A palm-sized drive unit needs its underside closed, below the circuit board. Dry indoor use; no outside load beyond the screws' clamping.

Measure from the centre of the seam, z up:
- the case above is 40 x 20 mm; its lip, 0.7 mm thick and 0.8 mm tall, hangs down 0.8 mm in from the outside
- four 2 mm screws enter from below at (±17.7, ±7.7); heads 3.8 x 1.3 mm, which may not stand proud
- board 34.6 x 16.6 mm, its corners cut away to 2.4 mm round the screws' axes, underside at z = -4.5. Posts press on it from above at x = 12.2 near both long edges, and it needs support from below near them. The posts' 1.1 mm pegs, at y = ±7.7, pass through notches in the board's edges and end at z = -5
- solder tabs and legs under the board reach down to z = -5.4
- a rubber grommet leaves at the +x end: neck 5.8 mm wide and 3.3 mm high, to be squeezed to 2.9 mm against a tongue whose edge is at z = -0.8
- nothing below z = -8
- 200,000 a year

This is a shallow tray, moulded in PA6-GF30 with 1.5 mm walls and a 1.1 mm floor. At 7 mm deep it leaves 0.5 mm under the solder tabs and stays 1 mm inside the height limit.

The screw heads sit in open corner recesses 1.4 mm deep, so a 1.3 mm head ends 0.1 mm below the surface. Columns above them carry the clamping force to the seam. A rebate takes the case's lip with 0.1 mm of play.

Two ledges, 0.9 mm wide, rise from the floor at x = 9.5 to the board's underside. They hold it up against the posts and need no fasteners.

The grommet's notch has its floor at z = -3.7, which is 2.9 mm below the tongue, so closing the case squeezes the rubber by 0.4 mm. Its sides lean 3° to release from the mould. The gate sits in a dimple 0.3 mm deep, on a pip that ends level with the outer face.

CAD program (CadQuery, mm):

```python
"""Bottom cover.

The origin is the middle of the underside, z up, so the brief's seam lies at z = 7 here.
The middle case is the case above.
"""

from math import radians, tan
import cadquery as cq

length = 40
width = 20
corner = 1.2
body_wall = 1.5  # middle case and bottom cover
draft = 0.5
shut_off = 3  # where one half of a mould closes on the other
lower_seam = 7
inside_corner = 0.4
lead_in = 0.3
running_gap = 0.1
lip_height = 0.8  # lips line the seams
lip_play = 0.1
lower_lip = 0.7
screw_x = 17.7
screw_y = 7.7
screw_clear = 2.2
column_r = 2  # corner columns round the screws
floor = 1.1
bevel = 1
recess_r = 2.6
recess_depth = 1.4
dimple_d = 2.6
dimple_depth = 0.3
dimple_pip_d = 1.1
ledge_x = 9.5  # two ledges hold the board up against the middle case's posts
ledge_reach = 1.2
rib = 0.9
deck_under = 20.5
motor_length = 17
board_thickness = 0.8
board_gap = 0.2
board_top = deck_under - motor_length - board_gap
lead_z = 4.8
grommet_neck = (5.8, 3)
screw_places = [(sx * screw_x, sy * screw_y) for sx in (-1, 1) for sy in (-1, 1)]


def level(z):
    return cq.Workplane("XY", origin=(0, 0, z))


def lean(height, angle=draft):
    """How far a drafted face moves over a height."""
    return height * tan(radians(angle))


def corner_blocks(radius):
    """Four blocks that fill the case's corners, each rounded about its screw."""
    side = 4 * radius
    return (
        cq.Sketch()
        .rarray(2 * (screw_x + radius), 2 * (screw_y + radius), 2, 2)
        .rect(side, side)
        .reset()
        .vertices()
        .fillet(radius)
    )


def room_outline(inset, column=column_r, rounding=inside_corner):
    """What lies further in than inset from the case's sides, less the corner columns."""
    half_length, half_width = length / 2 - inset, width / 2 - inset
    x, y = screw_x - column, screw_y - column
    points = [
        (half_length, -y), (half_length, y), (x, y),
        (x, half_width), (-x, half_width), (-x, y),
        (-half_length, y), (-half_length, -y), (-x, -y),
        (-x, -half_width), (x, -half_width), (x, -y),
    ]

    def on_side(v):
        return abs(v.X) > half_length - 0.01 or abs(v.Y) > half_width - 0.01

    room = cq.Wire.makePolygon([cq.Vector(px, py, 0) for px, py in points], close=True)
    room = room.fillet2D(column, [v for v in room.Vertices() if not on_side(v)])
    return room.fillet2D(rounding, [v for v in room.Vertices() if on_side(v)])


def drafted_room(side_wall, mouth, end):
    """The room inside a case piece, narrowing from its open side."""
    narrower = lean(abs(end - mouth))
    wide = room_outline(side_wall)
    narrow = room_outline(side_wall + narrower, column_r + narrower, inside_corner - narrower)
    room = cq.Solid.makeLoft(
        [wide.moved(cq.Location((0, 0, mouth))), narrow.moved(cq.Location((0, 0, end)))],
        True,
    )
    return cq.Workplane(obj=room)


def lip_outline(inset, thickness, short):
    """Four strips whose outer faces lie inset from the case's sides; they stop short of the columns."""
    x = (length - thickness) / 2 - inset
    y = (width - thickness) / 2 - inset
    return (
        cq.Sketch()
        .push([(0, -y), (0, y)])
        .rect(2 * (screw_x - column_r - short), thickness)
        .reset()
        .push([(-x, 0), (x, 0)])
        .rect(thickness, 2 * (screw_y - column_r - short))
        .reset()
    )


step = recess_depth + rib
room = (
    drafted_room(body_wall, lower_seam, floor)
    .faces("<Z")
    .edges()
    .fillet(lead_in)
    .cut(level(0).placeSketch(corner_blocks(recess_r + rib)).extrude(step))
)

cover = (
    level(lower_seam)
    .placeSketch(cq.Sketch().rect(length, width).vertices().fillet(corner))
    .extrude(-lower_seam, taper=draft)
    .faces("<Z")
    .edges()
    .chamfer(bevel)
    .cut(room)
)

# Recesses for the screw heads
cover = cover.cut(
    level(0).placeSketch(corner_blocks(recess_r)).extrude(recess_depth, taper=shut_off)
)
cover = cover.cut(
    level(recess_depth)
    .pushPoints(screw_places)
    .circle(screw_clear / 2)
    .extrude(lower_seam - recess_depth, taper=-draft)
)

# Dimple round the gate
cover = cover.cut(
    cq.Workplane(obj=cq.Solid.makeCone(dimple_d / 2, dimple_d / 2 - dimple_depth, dimple_depth))
)
cover = cover.union(
    cq.Workplane(obj=cq.Solid.makeCone(dimple_pip_d / 2, dimple_pip_d / 2 + running_gap, dimple_depth))
)

# Rebate for the middle case's lip
cover = cover.cut(
    level(lower_seam)
    .placeSketch(lip_outline(body_wall - lower_lip - lip_play, body_wall, 1.5 * inside_corner))
    .extrude(-lip_height - running_gap)
)

# Notch for the grommet
notch_floor = lead_z - grommet_neck[1] / 2
cover = cover.cut(
    level(lower_seam)
    .center(length / 2, 0)
    .rect(3 * body_wall, grommet_neck[0] + 2 * lean(lower_seam - notch_floor, shut_off))
    .extrude(notch_floor - lower_seam, taper=shut_off)
)

# Ledges under the board's free end
cover = cover.union(
    level(floor)
    .pushPoints([(ledge_x, s * (width / 2 - body_wall)) for s in (-1, 1)])
    .rect(rib, 2 * ledge_reach)
    .extrude(board_top - board_thickness - floor)
)

result = cover
```
